Spray tank of a drone, lowered into a well in its frame. Datum: centre line x = 0, y aft, ground z = 0, in mm.

- Hold 16 litres and drain fully; the filled weight is carried by the frame.
- Well: 188 x 250 at its rim, which passes z = 410 at y = 0 and rises 10° aft. Ribs at y = -80 and 60, in its top 55 mm, leave 183 between them. A lip on its front edge reaches back to y = -122.5.
- Tongues on both sides hold the tank down: tips at x = ±85.5, y = -65 to -45, z = 340 to 343.
- A filler ring with an 88 spigot is joined on. Its mouth is centred at (-80, 9, 559), tilted 12° to the right; its seat lies 28 below the mouth.
- An outlet boss with a 44 flange and a 25 spigot faces down at x = 8, y = -20.
- Folded arms pass at x = ±174, and the battery's holder begins at y = 128.
- Crop chemicals, sun; 1,500 a year.

HDPE resists the chemicals, and a filler ring and outlet boss of the same material can be welded on. At 1,500 a year I mould it rotationally: the tool is cheaper than one for blow moulding, and the hollow shape needs no core. The wall is 3 mm and the outer corners are rounded 10 mm so that the powder covers them evenly.

The well limits the lower part to 176 mm wide, so the volume comes from a shoulder 332 mm wide above the rim. Its underside follows the 10° slope and carries the weight. I estimate about 17 litres to the brim, to be checked by filling.

Raised panels, 180 mm across, run 1.5 mm inside the frame's ribs, which also stop the flat sides from bulging further there. The 200 mm of side below the ribs is free, and I expect it to bulge 3 to 4 mm when the tank is full. A groove in each side takes a tongue, with 1.5 mm of play under it. These plays follow from the process: moulded sizes scatter by about 1%, which is 1.8 mm across the panels and 2.4 mm on the tank's length of 243 mm, where the frame leaves 3 and 4.5 mm. With panels 182 mm across and a length of 246 mm it would leave only 1 and 1.5 mm, and a large tank would jam. The wider plays cost about a quarter of a litre, which the estimate above allows for.

The bottom slopes to a sump at z = 124, where the outlet hole is drilled. A round neck rises to the filler ring's seat, with an 88 mm opening.

CAD program (CadQuery, mm):

```python
"""Tank."""

import cadquery as cq
from math import cos, hypot, radians, sin, tan

DRAFT = 1
FAR = 600  # reach of cutting bodies
SLOPE = 10
RISE = tan(radians(SLOPE))
RIM_Z, TAIL_RIM_Z = 410, 442
TANK_PLAY = 1.5  # at the tongues; moulded sizes scatter by about 1%
KEEPER_Z = 343
KEEPER_TIP = 85.5
KEEPER_T = 3.04
TANK_WALL, TANK_R = 3, 10
TANK_X, TANK_PANEL_X, TANK_SHOULDER_X, TANK_TOP_X = 88, 90, 166, 84
PANEL_EDGE = 50  # the panels' edges slope so many degrees
TANK_FRONT, TANK_REAR = -122, 121  # the front is square to the frame; this is its place at the rim
TANK_BOTTOM, TANK_STEP_Z, TANK_SHOULDER_Z, TANK_TOP = 138, 256, 455, 519
TANK_GROOVE, PANEL_TOP = (-8, 23), 385
GRIP_X, GRIP_Y, GRIP_Z, GRIP_R, NECK_BLEND, NECK_DROP = 54, -100, 498, 6, 8, 57
LEDGE_H, LEDGE_END = 12, -38
NECK_AT = (-80, 9, 559)
NECK_TILT = 12
NECK_D = 106
NECK_RING = 28
NECK_OPENING = 88
OUTLET_AT = (8, -20, 108)
SUMP_Z = 124
OUTLET_HOLE = 25


def rim(y):
    return min(RIM_Z + y * RISE, TAIL_RIM_Z)


def on_rim(x, y):
    return (x, y, rim(y))


def rod(start, way, d, length):
    """A round bar or hole."""
    return cq.Workplane(obj=cq.Solid.makeCylinder(d / 2, length, cq.Vector(start), cq.Vector(way)))


def facet(a, b, c):
    """The plane through three corners, counter-clockwise seen from outside."""
    return cq.Plane(a, normal=(cq.Vector(b) - cq.Vector(a)).cross(cq.Vector(c) - cq.Vector(a)))


def leaning(a, b, lean):
    """A wall through a and b, outside on the right, that leans in by so many degrees going down."""
    along = (cq.Vector(b) - cq.Vector(a)).normalized()
    out = along.cross(cq.Vector(0, 0, 1)).normalized()
    return cq.Plane(a, normal=out * cos(radians(lean)) - out.cross(along) * sin(radians(lean)))


def faceted(planes, inset=0):
    """What lies inside these planes and their mirror images, drawn in by inset."""
    solid = cq.Workplane("XY").box(2 * FAR, 2 * FAR, FAR, centered=(True, True, False))
    for plane in planes:
        point, out = plane.origin - plane.zDir * inset, plane.zDir
        for side in (1, -1) if abs(out.x) > 1e-6 else (1,):
            face = cq.Plane((side * point.x, point.y, point.z), normal=(side * out.x, out.y, out.z))
            solid = solid.cut(cq.Workplane(face).rect(8 * FAR, 8 * FAR).extrude(4 * FAR))
    return solid


def offset(body, amount):
    """The body grown by amount with rounded edges, or shrunk if amount is negative."""
    shells = body.solids().val().shell(None, amount).Shells()
    pick = max if amount > 0 else min
    shell = pick(shells, key=lambda s: s.BoundingBox().DiagonalLength)
    return cq.Workplane(obj=cq.Solid.makeSolid(shell))


NECK = cq.Plane(NECK_AT, xDir=(cos(radians(NECK_TILT)), 0, sin(radians(NECK_TILT))),
                normal=(-sin(radians(NECK_TILT)), 0, cos(radians(NECK_TILT))))


def tank_cores():
    """The tank's convex bodies, TANK_R under their faces."""
    front = leaning(on_rim(-FAR, TANK_FRONT), on_rim(FAR, TANK_FRONT), SLOPE)
    rear = cq.Plane((0, TANK_REAR, 0), normal=(0, 1, 0))

    def slant(a, b):
        return facet((0, *a), (1, *a), (0, *b))

    shoulder = [front, rear, cq.Plane(on_rim(0, 0), normal=(0, RISE, -1)), cq.Plane((TANK_SHOULDER_X, 0, 0), normal=(1, 0, 0)),
                cq.Plane((0, 0, TANK_TOP), normal=(0, 0, 1)),
                facet((TANK_SHOULDER_X, 0, TANK_SHOULDER_Z), (TANK_SHOULDER_X, 1, TANK_SHOULDER_Z), (TANK_TOP_X, 0, TANK_TOP)),
                slant((-139, 494), (GRIP_Y, TANK_TOP)), slant((83, TANK_TOP), (TANK_REAR, 498)),
                leaning((122, -133, TANK_SHOULDER_Z), (TANK_SHOULDER_X, -90, TANK_SHOULDER_Z), 3),
                leaning((TANK_SHOULDER_X, 80, TANK_SHOULDER_Z), (128, TANK_REAR, TANK_SHOULDER_Z), 0),
                facet((TANK_SHOULDER_X, -90, TANK_SHOULDER_Z), (TANK_TOP_X, GRIP_Y, TANK_TOP), (122, -133, TANK_SHOULDER_Z))]
    top = cq.Plane((0, 0, TANK_SHOULDER_Z + 10), normal=(0, 0, 1))
    belly = [front, rear, top, cq.Plane((TANK_X, 0, 0), normal=(1, 0, 0)), slant((TANK_REAR, 169), (54, TANK_BOTTOM)),
             cq.Plane((0, 0, SUMP_Z), normal=(0, 0, -1)),
             facet((TANK_X, 0, TANK_BOTTOM), (34, 0, SUMP_Z), (TANK_X, 1, TANK_BOTTOM)), slant((-45, SUMP_Z), (-78, TANK_BOTTOM + 1))]
    return [faceted(shoulder, TANK_R), faceted(belly, TANK_R)]


def tank_panels():
    """The raised fields on the tank's sides that guide it in the frame."""
    def front(z):
        return TANK_FRONT + (rim(TANK_FRONT) - z) * RISE + TANK_R + 1

    def panel(points):
        return (cq.Workplane("YZ", origin=(TANK_X, 0, 0)).polyline(points).close()
                .extrude(TANK_PANEL_X - TANK_X, taper=PANEL_EDGE))

    fore = panel([(front(TANK_STEP_Z), TANK_STEP_Z), (TANK_GROOVE[0], TANK_STEP_Z), (TANK_GROOVE[0], PANEL_TOP), (front(PANEL_TOP), PANEL_TOP)])
    aft = panel([(TANK_GROOVE[1], TANK_STEP_Z), (65, TANK_STEP_Z), (TANK_REAR - TANK_R - 1, 366), (TANK_REAR - TANK_R - 1, PANEL_TOP),
                 (TANK_GROOVE[1], PANEL_TOP)])
    return fore.union(aft).mirror("YZ", union=True)


def keeper_grooves(grow=0):
    floor, root = KEEPER_Z - KEEPER_T - TANK_PLAY - grow, KEEPER_TIP - TANK_PLAY - grow
    width, height = 30, LEDGE_H + 2 * grow
    profile = cq.Sketch().rect(width, height).vertices().fillet(0.4 + grow)
    groove = (cq.Workplane("XZ", origin=(root + width / 2, LEDGE_END + grow, floor + height / 2))
              .placeSketch(profile).extrude(FAR / 5, taper=-0.6 * DRAFT))
    if grow:
        groove = groove.faces(">Y").edges().fillet(grow)
    return groove.mirror("YZ", union=True)


def grip_recess():
    return faceted([cq.Plane((0, 0, GRIP_Z), normal=(0, 0.05, -1)), cq.Plane((0, GRIP_Y, TANK_TOP), normal=(0, 1, -0.5)),
                    cq.Plane((GRIP_X, GRIP_Y, TANK_TOP), normal=(1, 0.3, -0.3)),
                    cq.Plane((0, 0, TANK_TOP + 30), normal=(0, 0, 1)), cq.Plane((0, -FAR / 3, 0), normal=(0, -1, 0))])


def plain_tank():
    shoulder, belly = (offset(core, TANK_R) for core in tank_cores())
    return shoulder.union(belly).cut(grip_recess().edges().fillet(GRIP_R)).union(tank_panels())


def at_neck_foot(edge, radius):
    points = [NECK.toLocalCoords(edge.positionAt(t)) for t in (0, 0.5, 1)]
    return edge.geomType() != "LINE" and all(abs(hypot(p.x, p.y) - radius) < 0.01 and p.z < -NECK_RING - TANK_WALL - 1 for p in points)


def tank_body(wall=0):
    """The tank's outside, or with wall the room in it."""
    body = offset(plain_tank(), -wall) if wall else plain_tank()
    neck = rod(NECK.toWorldCoords((0, 0, -NECK_RING - wall)), NECK.zDir * -1, NECK_D - 2 * wall, NECK_DROP - wall)
    return (body.union(neck)
            .edges().filter(lambda edge: at_neck_foot(edge, NECK_D / 2 - wall)).fillet(NECK_BLEND + wall)
            .cut(keeper_grooves(wall)))


def make_tank():
    return (tank_body()
            .cut(tank_body(TANK_WALL))
            .cut(rod(NECK_AT, NECK.zDir * -1, NECK_OPENING, NECK_RING + TANK_WALL + 1))
            .cut(rod(OUTLET_AT, (0, 0, 1), OUTLET_HOLE, 25)))


result = make_tank()
```
